Dirty water wrung from a robot's mop collects in a narrow tray and is pumped away. Keep hair and lint out of the pump.
- Tray: flat floor, 9.3 mm wide between its walls, over 230 mm long.
- A suction pipe reaches down into it, 5 mm in outside diameter and 1.8 mm in bore at its narrowest. It ends 1.5 mm above the floor, 0.25 mm off the tray's centreline.
- Flow: up to 150 ml a minute.
- The tray comes off for rinsing, and the filter must stay in it and find the pipe again when the tray goes back.
- Always damp, with floor cleaner in the water.

The pipe's bore is only 1.8 mm, so a single ball of lint could block it. A block of foam round the mouth makes all the water pass through a much larger surface first. It is 36 mm long and 8.8 mm wide, so it drops between the tray's walls, and it is cut from 4 mm sheet on a steel-rule die.

The block is glued to the tray's floor. The pipe's end therefore sinks 2.5 mm into it each time the tray is fitted. The hole is 3.2 mm across for a 5 mm pipe: the foam stretches and closes round it, and no open gap is left. The hole is set 0.25 mm off the block's middle to match the pipe. Corners of 1 mm radius make the block easy to cut and to lay in.

The part in build123d (millimetres):

```python
"""Tray filter."""

from build123d import *

DRAFT = 0.6
TRAY = (-63, -50.5, -121, 118.4)
PICKUP = (-57, 72)


def rects(places, length, width, r=0):
    """Rectangles about (x, y) or (x, y, angle)."""
    with BuildSketch() as sketch:
        with Locations(*[Location((p[0], p[1], 0), p[2] if len(p) > 2 else 0) for p in places]):
            RectangleRounded(length, width, r) if r else Rectangle(length, width)
    return sketch.sketch


def discs(places, d):
    with BuildSketch() as sketch:
        with Locations(*[tuple(p[:2]) for p in places]):
            Circle(d / 2)
    return sketch.sketch


def disc(d, at=(0, 0)):
    return discs([at], d)


def drafted(sketch, z0, z1, draft=DRAFT, on=Plane.XY):
    """Solids from the sketch at z0 to z1, their sides leaning in by the draft."""
    plane = on.offset(z0)
    way = plane.z_dir * (z1 - z0)
    solids = [Solid.extrude(plane * face, way) for face in sketch.faces()]
    sides = lambda solid: [f for f in solid.faces() if abs(f.normal_at().dot(plane.z_dir)) < 0.5]
    return [s.draft(sides(s), Plane(plane.origin, z_dir=way), draft) for s in solids] if draft else solids


def pad(sketch, z0, z1, draft=DRAFT, on=Plane.XY, mode=Mode.ADD):
    """Extrudes a sketch in the open BuildPart; it narrows from z0 to z1."""
    if draft:
        add(drafted(sketch, z0, z1, draft, on), mode=mode)
    else:
        extrude(on.offset(z0) * sketch, abs(z1 - z0), dir=on.z_dir * (z1 - z0), mode=mode)


def plate(sketch, z0, z1, on=Plane.XY):
    pad(sketch, z0, z1, 0, on)


plan = rects([((TRAY[0] + TRAY[1]) / 2 - PICKUP[0], 0)], 8.8, 36, 1) - disc(3.2)
thickness = 4

with BuildPart() as flat:
    plate(plan, 0, thickness)

result = flat.part
```
